- Job: the only hinge between a drone's foam wing and its elevon.
- The two foam edges lie 1 mm apart along a straight line, at the upper surface.
- The elevon is 496 mm long along that line. Both its ends are cut in the flight direction, 15° off square to the line, so that behind the line they lie further toward the wing tip.
- A recess 17 mm wide and about 0.6 mm deep is centred on the line and runs past both ends of the elevon.
- Motion: 22° up and down, all through the flight.
- Load: 10 N of air load and 10 N from the pushrod, in any direction across the line.
- It must add almost no friction or play, and last in rain from -10 to +30 °C.
- 600 a year.

Pins and eyes would need hard inserts in the foam and would have play. A strip of adhesive cloth bends on the line itself, has no play and spreads its load over the whole length.

It is 16 mm wide, so 7.5 mm sticks to each side of the 1 mm gap. Over 490 mm that is 3,700 mm² a side. Even if air load and pushrod pulled together, 20/3,700 = 0.005 MPa is very little for the glue, and the foam under it isn't stressed either. That is for a pull along the skin. A pull off the skin peels the cloth from the edge of the gap: 20/490 = 0.04 N per mm of length, about a tenth of what a good cloth tape holds on a smooth, hard face. Its hold on this foam has still to be measured.

The cloth is 0.3 mm thick. It bends easily and stays below the surface in the 0.6 mm recess. The length, 490 mm, is 6 mm less than the elevon's, 3 mm at each end. At the inner end 1.5 mm would be too little: 8 mm behind the line the slanted elevon starts 8 x tan 15° = 2.1 mm further out, so the rear corner of a 493 mm tape, even rounded, would hang over by about 0.4 mm. With 3 mm the rounded corner lies about 1 mm inside the elevon's end. The corners are rounded by 1 mm, because a sharp corner is where tape starts to peel. A laser cuts the outline and seals the edge against fraying. Peeling after many wet and cold cycles has still to be tested.

The model, in build123d:

```python
"""Hinge tape."""

import functools
import math
from build123d import *

ROOT_LE, ROOT_TE = 250, 695
ROOT_HALF, ROOT_CAMBER, ROOT_FORE = 26.5, 6, 0.35  # reflexed section, 12% thick
EDGE = 3
BODY_Y = 197
BODY_ROWS = [
    (0, 0, 828, 72, 88, 0.55, 0.15, 0),
    (25, 5, 813, 71, 86, 0.55, 0.15, 0),
    (46, 18, 783, 69, 83, 0.57, 0.15, 0),
    (60, 34, 762, 67, 80, 0.6, 0.15, 0),
    (75, 58, 744, 64, 76, 0.63, 0.15, 0),
    (97, 102, 724, 58, 67, 0.7, 0.16, 0),
    (125, 166, 708, 45, 49, 0.82, 0.22, 2),
    (143, 200, 702, 36, 38, 0.9, 0.28, 4),
    (166, 231, 697, 30, 30, 0.97, 0.33, 5.5),
    (185, 246, 695, 27, 27, 1, ROOT_FORE, ROOT_CAMBER),
    (BODY_Y, ROOT_LE, ROOT_TE, ROOT_HALF, ROOT_HALF, 1, ROOT_FORE, ROOT_CAMBER),
]
RIB = 3
BOOM = 20
BOOM_Y = 312
LEG_Y = BOOM_Y + BOOM / 2
WING_Y = LEG_Y + 2 * RIB
TIP_Y, SWEEP = 1157, 28
TRAILING_EDGE = [(WING_Y, ROOT_TE), (380, 696), (436, 699), (528, 712), (628, 735), (740, 766), (1115, 868), (1170, 883)]
TIP_LE_Z, TIP_TE_Z = -12, -3  # washout
HINGE_ENDS = ((682, 628), (812, 1112))
TAPE_W = 16
TAPE_T = 0.3


def blend(rows, at):
    """A row between those of a table, on curves that never overshoot."""
    k = max(i for i in range(len(rows) - 1) if i == 0 or rows[i][0] <= at)
    step = rows[k + 1][0] - rows[k][0]
    t, out = (at - rows[k][0]) / step, []
    for c in range(1, len(rows[0])):
        rates = [(b[c] - a[c]) / (b[0] - a[0]) for a, b in zip(rows, rows[1:])]
        first = rates[0] if rows[0][0] else 0  # level on the centre line
        slopes = [first, *(2 * p * q / (p + q) if p * q > 0 else 0 for p, q in zip(rates, rates[1:])), rates[-1]]
        out.append((1 + 2 * t) * (1 - t) ** 2 * rows[k][c] + t * t * (3 - 2 * t) * rows[k + 1][c]
                   + step * t * (1 - t) * ((1 - t) * slopes[k] - t * slopes[k + 1]))
    return out


@functools.cache
def station(y):
    """The section at Y: a row as in BODY_ROWS, then the heights of its leading and trailing edge."""
    y = abs(y)
    if y <= WING_Y:
        return *blend(BODY_ROWS, min(y, BODY_Y)), 0, 0
    lead, trail = ROOT_LE + (y - WING_Y) * math.tan(math.radians(SWEEP)), blend(TRAILING_EDGE, y)[0]
    size, out = (trail - lead) / (ROOT_TE - ROOT_LE), (y - WING_Y) / (TIP_Y - WING_Y)
    return lead, trail, ROOT_HALF * size, ROOT_HALF * size, 1, ROOT_FORE, ROOT_CAMBER * size, TIP_LE_Z * out, TIP_TE_Z * out


def fullness(u, tail, fore):
    return math.sqrt(u) * (1 - u) ** tail * (1 - fore * u)


@functools.cache
def fullest(tail, fore):
    return max(fullness(k / 100, tail, fore) for k in range(20, 55))


def skin(x, y, side):
    """Height of the upper (side 1) or lower (side -1) skin."""
    lead, trail, high, deep, tail, fore, camber, z_lead, z_trail = station(y)
    u = min(max((x - lead) / (trail - lead), 0), 1)
    half = (high if side > 0 else deep) * fullness(u, tail, fore) / fullest(tail, fore)
    middle = z_lead + (z_trail - z_lead) * u + camber * 10.5 * u * (1 - u) * (0.75 - u)
    return middle + side * (half + u * EDGE / 2)


HINGE_POINTS = [Vector(x, y, skin(x, y, 1) - 0.6) for x, y in HINGE_ENDS]
HINGE_LENGTH = (HINGE_POINTS[1] - HINGE_POINTS[0]).length
length = TAPE_W
width = round(HINGE_LENGTH) - 11  # the square end stays clear of the elevon's slanted inner end
thickness = TAPE_T
radius = 1
holes = ()
hole_d = 0

with BuildPart() as plate:
    with BuildSketch():
        RectangleRounded(length, width, radius)
        if holes:
            with GridLocations(*holes, 2, 2):
                Circle(hole_d / 2, mode=Mode.SUBTRACT)
    extrude(amount=thickness)

result = plate.part
```
